The cabinet under a 1.4 t test rig stands on two long rails, one at the front and one at the back. Positions are from the rail's middle.
- Length over the cabinet: 2176 mm. The underside is 118 mm above the floor.
- Posts, 40 mm along the rail and 60 mm deep, stand on it at ±356 and ±1068 mm.
- Each inner post brings down 2.3 kN.
- Levelling feet with M16 stems come up at ±1060 mm. Each screws into a threaded block, 45 mm square and 56 mm long, which the rail must house.
- At the front, six door hinges screw in from above with M5, at ±311.5, ±400.5 and ±1023.5 mm, 20 mm forward of the centreline.
- A door stop screws in with M6, 216.4 mm left of the middle and 10.9 mm behind the centreline.
- The rail is welded to its neighbours. 24 are needed a year.

Standing on its end feet, the rail is a beam with two loads, each 704 mm from a foot. That makes 2.3 kN x 0.704 m = 1.6 kN m. Square tube of 60 x 60 x 5 mm in S235 sees about 90 MPa, matches the posts' 60 mm depth and welds easily.

The 50 mm bore takes the 45 mm foot blocks at both ends, so only a 17.5 mm clearance hole is needed in the lower wall at each foot. The 5 mm upper wall carries the M5 and M6 threads directly, without inserts.

The tube is sawn to length, drilled and tapped. Front and rear rails are drilled alike: seven unused threads at the back cost less than a second part to stock and mix up.

The model, in FreeCAD:

```python
"""Bottom rail."""

import FreeCAD as App
import Part
from FreeCAD import Vector
import math

CLEAR = {3: 3.4, 4: 4.5, 5: 5.5, 6: 6.6, 8: 9, 10: 11, 12: 13.5, 16: 17.5}


def grid(xs, ys):
    return [(x, y) for x in xs for y in ys]


def both(v):
    return (-v, v)


def circle_of(pcd, angles):
    return [(pcd / 2 * math.cos(math.radians(a)), pcd / 2 * math.sin(math.radians(a))) for a in angles]


CAB_L = 2176
CAB_W = 1160
TUBE_A = 60
TUBE_WALL = 5
TUBE_R = 7.5
BAY_PITCH = 712
BAYS = (-BAY_PITCH, 0, BAY_PITCH)
RAIL_Y = (CAB_W - TUBE_A) / 2
FOOT_BLOCK_L = 56
FOOT_X = (CAB_L - FOOT_BLOCK_L) / 2
DOOR_GAP = 3
DOOR_W = 332
DOOR_X = (DOOR_W + DOOR_GAP) / 2  # a leaf's middle from its bay's
PIVOT_IN = 22
PIVOT_BACK = 10
DOOR_PIVOT = DOOR_X + DOOR_W / 2 - PIVOT_IN
DOOR_PIVOT_XS = [c + s for c in BAYS for s in both(DOOR_PIVOT)]
DOOR_PIVOT_Y = -CAB_W / 2 + PIVOT_BACK
STAY_R = 100
STAY_SHUT = 18
STAY_SCREW = (8, 10, 6, 11, 13, 5.5)  # ISO 7379: shoulder, thread and head, each across and long
STAY_AT = [(x - DOOR_PIVOT, y + DOOR_PIVOT_Y) for x, y in circle_of(2 * STAY_R, [STAY_SHUT])]


def holes(shape, z, points, d, depth):
    """Round holes that go down into the piece from the level z."""
    return shape.cut([Part.makeCylinder(d / 2, depth, Vector(x, y, z - depth)) for x, y in points])


def oblong(length, w, h, r):
    """A bar along X, centred on the origin, with its long edges rounded."""
    box = Part.makeBox(length, w, h, Vector(-length / 2, -w / 2, -h / 2))
    return box.makeFillet(r, [e for e in box.Edges if abs(e.BoundBox.XLength - length) < 0.01])


def tube(length, w, h, wall=TUBE_WALL, r=TUBE_R):
    return oblong(length, w, h, r).cut(oblong(length, w - 2 * wall, h - 2 * wall, r - wall))


PIVOT_THREADS, STAY_THREAD = grid(DOOR_PIVOT_XS, [DOOR_PIVOT_Y + RAIL_Y]), [(x, y + RAIL_Y) for x, y in STAY_AT]

rail = tube(CAB_L, TUBE_A, TUBE_A)
rail = holes(rail, TUBE_A / 2, PIVOT_THREADS, 5, TUBE_WALL)
rail = holes(rail, TUBE_A / 2, STAY_THREAD, STAY_SCREW[2], TUBE_WALL)
rail = holes(rail, -TUBE_A / 2 + TUBE_WALL, grid(both(FOOT_X), [0]), CLEAR[16], TUBE_WALL)

result = rail
Part.show(result)
```
